When a heavy robot overruns its swivel range, something cheap has to fold up and swallow the energy: about 6.7 kJ by estimate. This piece sits on the flank of a sliding steel block, one on each side, and is crushed lengthwise against an end wall. With the block in its middle position there are 162 mm between flank and wall, of which 58 must stay free for normal travel. Across, there is room 51 mm high and 64 wide. The block gives way at about 150 kN, so the piece must fold well below that. It's renewed after a crash, and 400 are needed a year.

A plain round tube folds in rings at a fairly steady force, needs no tooling and can be sawn to length, so I use seamless S355 tube.

The length is what the travel leaves: 162 − 58 = 104 mm. At 35 mm outside it has 8 mm to spare above and below until it folds. The wall sets the force: π × 32 × 3 mm = 302 mm², times 355 MPa, is 107 kN at first yield, under the block's 150. I count on about 100 kN while it folds.

Leaving 36 mm for the packed folds gives a stroke of 68 mm, so one tube takes 100 kN × 68 mm = 6.8 kJ. That only just covers the 6.7 kJ, and steel stronger than its minimum raises the force, so both figures need a crash test.

The folds set the diameter. Packed into 36 mm, the steel takes up 302 × 104 / 36 = 872 mm² across, even with no gaps. That makes 44 mm outside if the folds all go outward, which leaves 7 mm of the 51 mm of height for the gaps between them. A tube of 45 mm with a 3.5 mm wall, in S235, first yields at 107 kN too, but by the same sum it packs to 51.6 mm if the folds go evenly inward and outward, and to 56 if they all go outward: up to 5 mm more than the height, so they would jam. That's why the tube is slim and its steel stronger. The crash test must be done with this tube.

The part in CadQuery (millimetres):

```python
"""Crush tube."""

import cadquery as cq

CRUSH_D = 35  # seamless S355, slim so that its folds have room in the 51 of height
CRUSH_WALL = 3
CRUSH_LENGTH = 104

result = (
    cq.Workplane("XY")
    .circle(CRUSH_D / 2)
    .circle(CRUSH_D / 2 - CRUSH_WALL)
    .extrude(CRUSH_LENGTH)
)
```
